This block is the fixed body of a small air slide. Datum: centre of its underside, z up, front toward -y.

- **Guides:** at x = ±27, each a stack of two ball bushings (15.875 x 22.2 mm) and a 13.95 mm spacer, between bore rings for 16.9 x 1 mm grooves. A 1/4 in oiler feeds each spacer from the front.
- **Cylinder:** 21.9 mm round, shoulder at z = 12.7, rising past the top. Its 5/8-18 nose reaches z = 0 and takes a 5.5 mm nut; the socket is up to 34 mm wide.
- **Access:** a hose port in front at z = 22.2, a needle behind at z = 23.2.
- **Mounting plate:** 31.75 mm deep, below, on No. 10-32 screws at x = ±27, y = ±11.9.
- **Wall:** four 1/4-20 bolts from behind, x = ±15.9, z = 19.9 and 43.7. The wall must leave the way to the needle open.

Loads are 485 N along the cylinder (an estimated 5.4 kN in a hard landing) and 90 N sideways per bushing. Mass matters. 1,000 a year.

Mass matters, so the block is 6061-T6, milled from bar and anodised. It measures 76.2 x 31.75 x 63.5 mm; the height holds the bushing stack, its rings and 0.3 mm of end play.

The cylinder stands in a 25.4 mm pocket. Its 15.9 mm nose hole and both bushing bores are cut in one set-up, which centres the cylinder between the shafts. A relief 7.2 mm high swallows the nut and leaves a 5.5 mm floor to clamp on, where a hard landing gives 5,400 / (π x 20.7 x 5.5) = 15 MPa of shear round the cylinder's shoulder. It opens to 34.5 mm round the nut for the socket.

A 23.8 mm window in front lets the hose fitting in, and a round opening of the same width behind reaches the needle. The wall bolts' 5.1 mm holes just fit between pocket and bushing bores, with 0.6 mm of metal on each side. They are tapped 9.5 mm deep from the back, and counterbored in front for No. 10 screws as a second way to mount.

CAD program (FreeCAD, mm):

```python
"""Guide block."""

import math
import FreeCAD as App
import Part
from FreeCAD import Vector

INCH = 25.4
TEN_THREAD, TEN_DRILL = 4.83, 4.05  # No. 10-32 UNF
FACE_THREAD, FACE_DRILL = INCH / 4, 5.1  # 1/4-20 UNC
DEPTH = 1.25 * INCH  # of the block and the mounting plate
SHAFT_X = 27  # from the rod to each shaft
EDGE = 0.3  # edge break and lead-in
TAP_MOUTH = 0.2  # countersink beyond a thread's major diameter
COUNTERBORE = INCH * 11 / 32
BLOCK_W, BLOCK_H = 3 * INCH, 2.5 * INCH
POCKET_D, POCKET_FLOOR = INCH, INCH / 2
NOSE_HOLE = 15.9  # bored in one set-up with the bushing bores: it centres the cylinder between the shafts
WINDOW_W, WINDOW_Z = 23.8, INCH
RELIEF_W, RELIEF_H, RELIEF_R = 32, 7.2, 2
SOCKET_ROOM = 34.5  # round the mounting nut, for an ordinary 15/16 in socket
FACE_HOLE_X, FACE_HOLE_Z = 1.25 * INCH, 23.8  # pitches of the four face holes
FACE_SINK = 5.2
FACE_TAP = 9.5  # from the back
BUSHING_BORE = INCH * 5 / 8  # H7 housing for a 3/8 in ball bushing
RING_GROOVE_D, RING_GROOVE_W, RING_MARGIN = 16.9, 1, 1.5  # for a 5/8 in bore ring
OILER_HOLE = INCH / 4
PLATE_SCREW_Y = 11.9
PLATE_TAP, PLATE_DRILL = 10, 12.5
SHAFTS = [(-SHAFT_X, 0), (SHAFT_X, 0)]
PLATE_SCREWS = [(x, y) for x, _ in SHAFTS for y in (-PLATE_SCREW_Y, PLATE_SCREW_Y)]
LOWER_HOLES = [(i * FACE_HOLE_X / 2, (BLOCK_H - FACE_HOLE_Z) / 2) for i in (-1, 1)]
UPPER_HOLES = [(x, z + FACE_HOLE_Z) for x, z in LOWER_HOLES]
OILERS = [(x, BLOCK_H / 2) for x, _ in SHAFTS]


def point_length(d, angle=118):
    """Length of a drill's point."""
    return d / 2 / math.tan(math.radians(angle / 2))


def bore(place, d, depth, start=0):
    """A flat-bottomed hole under a place, given as a point and the outward normal."""
    point, normal = place
    return Part.makeCylinder(d / 2, depth, point - normal * (start + depth), normal)


def drill(place, d, depth):
    """A blind hole that ends in the drill's point."""
    point, normal = place
    length = point_length(d)
    tip = Part.makeCone(0, d / 2, length, point - normal * (depth + length), normal)
    return [bore(place, d, depth), tip]


def countersink(place, d, size=EDGE):
    """A 90 degree lead-in at the mouth of a hole."""
    point, normal = place
    return Part.makeCone(d / 2 - size, d / 2 + size, 2 * size, point - normal * (2 * size), normal)


def tap(place, d, depth):
    """A thread at its major diameter, with its lead-in."""
    return [bore(place, d, depth), countersink(place, d, TAP_MOUTH)]


def top(x, y, z=BLOCK_H):
    return Vector(x, y, z), Vector(0, 0, 1)


def underside(x, y):
    return Vector(x, y, 0), Vector(0, 0, -1)


def front(x, z):
    return Vector(x, -DEPTH / 2, z), Vector(0, -1, 0)


def back(x, z):
    return Vector(x, DEPTH / 2, z), Vector(0, 1, 0)


def slot(a, b, width, depth):
    """A slot into the front, between two centres."""
    along = (b - a).normalize() * (width / 2)
    across = along.cross(Vector(0, 1, 0))
    outline = Part.Wire([
        Part.Arc(a + across, a - along, a - across).toShape(),
        Part.LineSegment(a - across, b - across).toShape(),
        Part.Arc(b - across, b + along, b + across).toShape(),
        Part.LineSegment(b + across, a + across).toShape(),
    ])
    return Part.Face(outline).extrude(Vector(0, depth, 0))


def edges_along_y(box):
    """The four long edges of a box that is centred on y = 0."""
    return [e for e in box.Edges if abs(e.CenterOfMass.y) < 1e-6]


block = Part.makeBox(BLOCK_W, DEPTH, BLOCK_H, Vector(-BLOCK_W / 2, -DEPTH / 2, 0))
block = block.makeChamfer(EDGE, edges_along_y(block))

# window to the lower port
y = -DEPTH / 2
block = block.cut(slot(Vector(0, y, WINDOW_Z), Vector(0, y, WINDOW_Z + BLOCK_H), WINDOW_W, DEPTH / 2))
# the upper counterbores run out into the window
left, right = [Vector(x, y, z) for x, z in UPPER_HOLES]
block = block.cut(slot(left, right, COUNTERBORE, FACE_SINK))
face_edges = [e for e in block.Edges if abs(abs(e.CenterOfMass.y) - DEPTH / 2) < 1e-5]
block = block.makeChamfer(EDGE, face_edges)

cuts = []

# opening to the front cushion needle
cuts.append(bore(back(0, WINDOW_Z), WINDOW_W, DEPTH / 2))
cuts.append(countersink(back(0, WINDOW_Z), WINDOW_W))

# pass a No. 10 screw from the front, or take a 1/4-20 from behind
for x, z in LOWER_HOLES + UPPER_HOLES:
    cuts.append(bore(back(x, z), FACE_DRILL, DEPTH))
    cuts += tap(back(x, z), FACE_THREAD, FACE_TAP)

for x, z in LOWER_HOLES:
    cuts.append(bore(front(x, z), COUNTERBORE, FACE_SINK))
    cuts.append(countersink(front(x, z), COUNTERBORE, TAP_MOUTH))
for x, z in OILERS:
    cuts.append(bore(front(x, z), OILER_HOLE, DEPTH / 2))
    cuts.append(countersink(front(x, z), OILER_HOLE))

# cylinder pocket and bushing bores
cuts.append(bore(top(0, 0), POCKET_D, BLOCK_H - POCKET_FLOOR))
# the cone's seam faces the window
cuts.append(countersink(top(0, 0), POCKET_D).rotated(Vector(0, 0, 0), Vector(0, 0, 1), -90))
cuts.append(bore(top(0, 0), NOSE_HOLE, BLOCK_H))
for x, y in SHAFTS:
    cuts.append(bore(top(x, y), BUSHING_BORE, BLOCK_H))
cuts.append(countersink(top(0, 0, POCKET_FLOOR), NOSE_HOLE))

# both ends take a ring and the mounting plate
for end in (top, underside):
    for x, y in SHAFTS:
        cuts.append(countersink(end(x, y), BUSHING_BORE))
        cuts.append(bore(end(x, y), RING_GROOVE_D, RING_GROOVE_W, RING_MARGIN))
    for x, y in PLATE_SCREWS:
        cuts += drill(end(x, y), TEN_DRILL, PLATE_DRILL)
        cuts += tap(end(x, y), TEN_THREAD, PLATE_TAP)

# relief for the mounting nut
relief = Part.makeBox(RELIEF_W, 2 * DEPTH, 2 * RELIEF_H, Vector(-RELIEF_W / 2, -DEPTH, -RELIEF_H))
cuts.append(relief.makeFillet(RELIEF_R, edges_along_y(relief)))

# for the socket that tightens it
r = SOCKET_ROOM / 2
bend = RELIEF_R * (1 - math.sqrt(0.5))
room = Part.Wire([
    Part.LineSegment(Vector(0, 0, 0), Vector(0, r, 0)).toShape(),
    Part.LineSegment(Vector(0, r, 0), Vector(0, r, RELIEF_H - RELIEF_R)).toShape(),
    Part.Arc(
        Vector(0, r, RELIEF_H - RELIEF_R),
        Vector(0, r - bend, RELIEF_H - bend),
        Vector(0, r - RELIEF_R, RELIEF_H),
    ).toShape(),
    Part.LineSegment(Vector(0, r - RELIEF_R, RELIEF_H), Vector(0, 0, RELIEF_H)).toShape(),
    Part.LineSegment(Vector(0, 0, RELIEF_H), Vector(0, 0, 0)).toShape(),
])
cuts.append(Part.Face(room).revolve(Vector(0, 0, 0), Vector(0, 0, 1), 360))

for tool in cuts:
    block = block.cut(tool)

result = block.removeSplitter()
Part.show(result)
```
